Under the front of a robot's flat plastic paddle, a small foot must touch the floor before the paddle's edge does. The paddle is 4 mm thick and runs 9 mm above the floor. In a hard stop the robot pitches forward about its axle, and the foot, centred 233 mm ahead of that axle, lands and slides at up to 0.5 m/s with an estimated 2.5 N. The paddle's lower edge is 246 mm ahead of the axle. A reamed 6 mm hole goes through the paddle at the foot's centre, covered on top by a glued pad. Floors are dry, with joints up to 2 mm. Annual quantity: 10.

It has to slide, not grip, so I turn it from acetal. The height is a compromise: each millimetre protects the paddle's edge but takes clearance from normal driving. With 3 mm it runs 6 mm clear. It lands at about 1.4 degrees of pitch, with the paddle's edge still 2.8 mm off the floor.

The head is 24 mm across. From an edge 0.6 mm thick, a 19 degree ramp leads to a flat sole 10 mm across. Once the foot has landed, the ramp begins 2.2 mm off the floor, so the sliding foot rides up over the floors' 2 mm joints. They set the head's thickness: with a 2 mm head the ramp begins only 1.2 mm up and the paddle's edge is 1.8 mm up, so a 2 mm joint reaches the paddle's rim first. Being round, it works in any direction and needs no alignment.

The stem is 6.08 mm, a 0.08 mm press in the reamed hole, with a small lead-in. At 3.6 mm it ends 0.4 mm short of the paddle's top, so it cannot lift the pad. Landing pushes the head against the paddle, never out of it.

The part in CadQuery (millimetres):

```python
"""Glide. Origin on the face that bears on the paddle."""

import cadquery as cq

LEAD_IN = 0.3
GLIDE_D = 24
GLIDE_T = 3  # landed, its ramp begins 2.2 up, above a floor joint of 2
GLIDE_SOLE, GLIDE_EDGE = 10, 0.6  # a ramp of 19 degrees runs from its edge to its flat sole
GLIDE_STEM, GLIDE_STEM_L, GLIDE_PRESS = 6, 3.6, 0.08  # pressed up to its head into a reamed hole under the pad


def turned(points):
    """Revolves an outline of (radius, z) about z."""
    return cq.Workplane("XZ").polyline(points).close().revolve(360, (0, 0), (0, 1))


head, stem = GLIDE_D / 2, (GLIDE_STEM + GLIDE_PRESS) / 2
glide = turned([
    (0, -GLIDE_T),
    (GLIDE_SOLE / 2, -GLIDE_T),
    (head, -GLIDE_EDGE),
    (head, 0),
    (stem, 0),
    (stem, GLIDE_STEM_L - LEAD_IN),
    (stem - LEAD_IN, GLIDE_STEM_L),
    (0, GLIDE_STEM_L),
])

result = glide
```
